This is the end panel of a children's rolling book cart, two per cart, 10,000 a year. It should look like a tree's crown, and small hands will hold its edges.

Heights are from the floor, widths from the vertical centreline. Painted 9 mm boards reach 3 mm past its inner face:
- bottom shelf, 478 wide, underside at 73
- upper shelf, 308 wide, underside at 313
- dividers on the centreline, 82.5 to 312.5 and 322.5 to 552.5
- rails, 80 high, standing on the shelves, outer faces at ±237 and ±152

Countersunk 4 mm screws enter the board ends from outside: at ±190 and ±126 in the shelves, 56 above each rail's foot, and 80 above and below each divider's middle. A post on the outer centreline takes two such screws from inside, at 62 and 563.

The upper shelf brings 50 N, a child 90 N sideways. Stay 35 off the floor, within 600 wide and 700 high.

The boards reach 3 mm into this panel, so I let grooves carry them and leave the screws to pull. In 9 mm MDF that keeps 6 mm behind each groove. MDF also routs to a smooth curved edge for white paint.

Grooves are 9.5 mm wide, which leaves play for sheet, saw and paint. The upper shelf rests on its groove's lower wall; the panel itself stands on the bottom shelf by the upper wall. The rail grooves bear on the outside, where books push.

Three lobes on each edge, with radii of 125, 127 and 99 mm, make the crown. It is 528 mm wide and runs from 43 mm to 576 mm. The notches keep a 4 mm radius for the cutter, and both outlines are rounded 2 mm for hands.

Screw holes are 4.5 mm, countersunk so that heads lie 0.5 mm below the face: twelve from outside, the two post holes from inside. The pattern is symmetrical, so one piece serves both ends.

The model, in FreeCAD:

```python
"""Side panel. Lies on its inner face; y is the height above the floor."""

import math
import FreeCAD as App
import Part
from FreeCAD import Vector

BOARD_T = 9  # one MDF sheet for sides, shelves, dividers and rails
EDGE_R = 2
CASTER_H = 53
BAR_T = 20
TIER = 240  # from shelf to shelf
LOWER_Z = CASTER_H + BAR_T + BOARD_T / 2  # middle of each shelf's thickness
UPPER_Z = LOWER_Z + TIER
LOWER_W, UPPER_W = 478, 308  # each shelf is one board that serves both faces
HOUSING, HOUSING_R = 3, 2.5  # depth and corner of the grooves in the sides that take the boards' ends
PLAY = 0.5  # for sheet, saw and paint: in a housing, and above and below a divider
HOUSING_W = BOARD_T + PLAY
RAIL_H, RAIL_SETBACK = 80, 2
UPPER_RAIL_PLAY = 2 * PLAY  # over an upper rail, which shares the height of its housing with the shelf under it
SIDE_FOOT, FOOT_R = 43, 25
LOBES = [(139, 190, 125), (85, 352, 127), (0, 477, 99)]
NOTCH_R = 4  # the cutter's round between two lobes
SIDE_W = 2 * (LOBES[0][0] + LOBES[0][2])
SCREW_HEAD, SCREW_CLEARANCE = 7, 4.5
SINK = 0.5  # countersunk heads lie below the face
SINK_R = SCREW_HEAD / 2 + SINK
LOWER_SCREWS, UPPER_SCREWS, RAIL_SCREW = (-190, 190), (-126, 126), 16  # from the middle of each board's width
DIVIDER_SCREWS = (-80, 80)  # their heads lie behind the posts
POST_SCREWS = (62, 563)  # heights, both open to the key: under the bottom shelf, and over the upper divider
RAIL_RISE, RAIL_INSET = (BOARD_T + RAIL_H) / 2, RAIL_SETBACK + BOARD_T / 2  # from its shelf's middle and edge
RAILS = [(s * (w / 2 - RAIL_INSET), z + RAIL_RISE) for w, z in ((LOWER_W, LOWER_Z), (UPPER_W, UPPER_Z)) for s in (-1, 1)]
DIVIDERS = [(0, z + TIER / 2) for z in (LOWER_Z, UPPER_Z)]
HOUSINGS = [(0, LOWER_Z - BOARD_T / 2 - PLAY, LOWER_W + 2 * PLAY, HOUSING_W),  # the side stands on the bottom shelf
            (0, UPPER_Z - BOARD_T / 2, UPPER_W + 2 * PLAY, HOUSING_W),  # the upper shelf lies on the side
            (0, LOWER_Z, HOUSING_W, 2 * TIER - BOARD_T / 2),  # both dividers
            *[(x - math.copysign(PLAY / 2, x), z - RAIL_RISE, HOUSING_W, RAIL_RISE + RAIL_H / 2 + (UPPER_RAIL_PLAY if z > UPPER_Z else PLAY))
              for x, z in RAILS]]  # rails bear outward
SIDE_SCREWS = ([(x, LOWER_Z) for x in LOWER_SCREWS] + [(x, UPPER_Z) for x in UPPER_SCREWS] + [(x, z + RAIL_SCREW) for x, z in RAILS]
               + [(x, z + up) for x, z in DIVIDERS for up in DIVIDER_SCREWS])


def notch(lower, upper):
    """The outer point where two lobes cross."""
    (x1, y1, r1), (x2, y2, r2) = lower, upper
    d = math.hypot(x2 - x1, y2 - y1)
    ux, uy = (x2 - x1) / d, (y2 - y1) / d
    along = (d**2 + r1**2 - r2**2) / (2 * d)
    out = math.sqrt(r1**2 - along**2)
    return x1 + along * ux + out * uy, y1 + along * uy - out * ux


def lobe_arc(start, end, radius):
    """The short arc from start to end that bulges to the right."""
    chord = end - start
    sag = radius - math.sqrt(radius**2 - (chord.Length / 2)**2)
    middle = (start + end) * 0.5 + Vector(chord.y, -chord.x, 0) * (sag / chord.Length)
    return Part.Arc(start, middle, end).toShape()


def upright_edges(shape):
    """The edges that run through the thickness."""
    return [e for e in shape.Edges if e.BoundBox.ZLength > 1]


def screw_hole(point, direction):
    """A countersunk clearance hole, with its head at point."""
    shank = Part.makeCylinder(SCREW_CLEARANCE / 2, BOARD_T, point, direction)
    head = Part.makeCone(SINK_R, 0, SINK_R, point, direction)  # 90 degrees
    return shank.fuse(head)


(_, low_y, low_r), (_, _, mid_r), (_, top_y, top_r) = LOBES
x1, y1 = notch(LOBES[0], LOBES[1])
x2, y2 = notch(LOBES[1], LOBES[2])

foot_left, foot_right = Vector(-SIDE_W / 2, SIDE_FOOT, 0), Vector(SIDE_W / 2, SIDE_FOOT, 0)
low_left, low_right = Vector(-SIDE_W / 2, low_y, 0), Vector(SIDE_W / 2, low_y, 0)
outline = Part.Wire([
    Part.LineSegment(foot_left, foot_right).toShape(),
    Part.LineSegment(foot_right, low_right).toShape(),
    lobe_arc(low_right, Vector(x1, y1, 0), low_r),
    lobe_arc(Vector(x1, y1, 0), Vector(x2, y2, 0), mid_r),
    Part.Arc(Vector(x2, y2, 0), Vector(0, top_y + top_r, 0), Vector(-x2, y2, 0)).toShape(),
    lobe_arc(Vector(-x2, y2, 0), Vector(-x1, y1, 0), mid_r),
    lobe_arc(Vector(-x1, y1, 0), low_left, low_r),
    Part.LineSegment(low_left, foot_left).toShape(),
])
side = Part.Face(outline).extrude(Vector(0, 0, BOARD_T))
side = side.makeFillet(NOTCH_R, [e for e in upright_edges(side) if e.CenterOfMass.y > low_y + NOTCH_R])
side = side.makeFillet(FOOT_R, [e for e in upright_edges(side) if e.CenterOfMass.y < SIDE_FOOT + 1])
side = side.makeFillet(EDGE_R, [e for e in side.Edges if e.BoundBox.ZLength < 1])

for x, foot, width, height in HOUSINGS:
    housing = Part.makeBox(width, height, HOUSING, Vector(x - width / 2, foot, 0))
    side = side.cut(housing.makeFillet(HOUSING_R, upright_edges(housing))).removeSplitter()

for x, y in SIDE_SCREWS:
    side = side.cut(screw_hole(Vector(x, y, BOARD_T), Vector(0, 0, -1)))
for y in POST_SCREWS:
    side = side.cut(screw_hole(Vector(0, y, 0), Vector(0, 0, 1)))

result = side.removeSplitter()
Part.show(result)
```
